For transport, the exhaust of a vacuum pump is closed by a part that the user pulls off by hand before starting and keeps for later. It goes over a plain steel spigot, 24 mm in diameter and 25 mm high. Around the spigot's foot two screw heads stand 4.1 mm high, and their nearest edges are 15 mm from the spigot's axis. It must stay on when the pump is tipped or shaken, and keep oil in and dust out; there is no pressure behind it. Oily fingers and 5 to 40 °C are normal. Annual quantity: 3,000.

A stretched rubber cap holds without any catch. The bore is 23.2 mm, so on the 24 mm spigot the rubber stretches by 3.4%, enough to grip and still easy to pull off. It is 24.5 mm deep and covers nearly the whole spigot.

The screw heads limit the skirt. At 29 mm outside diameter its wall is 2.9 mm, and once stretched it reaches 14.8 mm from the axis, just inside the heads.

Oily fingers would slip on a plain skirt. So the top 4 mm widens to 34 mm, well above the screws, and gives a 2.5 mm ledge to pull on. Its top edge is rounded by 1 mm, and the roof is 3.5 mm thick.

Nitrile stands the oil. The cap is compression moulded with the parting line under the ledge, and one core forms the bore.

CAD program (CadQuery, mm):

```python
"""Exhaust cap."""

import cadquery as cq

EXHAUST_D = 24
EXHAUST_CAP_DEEP = 24.5
EXHAUST_CAP = [(14.5, 0), (14.5, 24), (17, 24), (17, 28)]

outline = EXHAUST_CAP
spigot = EXHAUST_D
deep = EXHAUST_CAP_DEEP

cap = (
    cq.Workplane("XZ")
    .polyline([(0, outline[0][1]), *outline, (0, outline[-1][1])])
    .close()
    .revolve(360, (0, 0, 0), (0, 1, 0))
    .faces(">Z")
    .edges("%CIRCLE")
    .fillet(1)
    .faces("<Z")
    .workplane()
    .hole(spigot - 0.8, deep)
)

result = cap
```
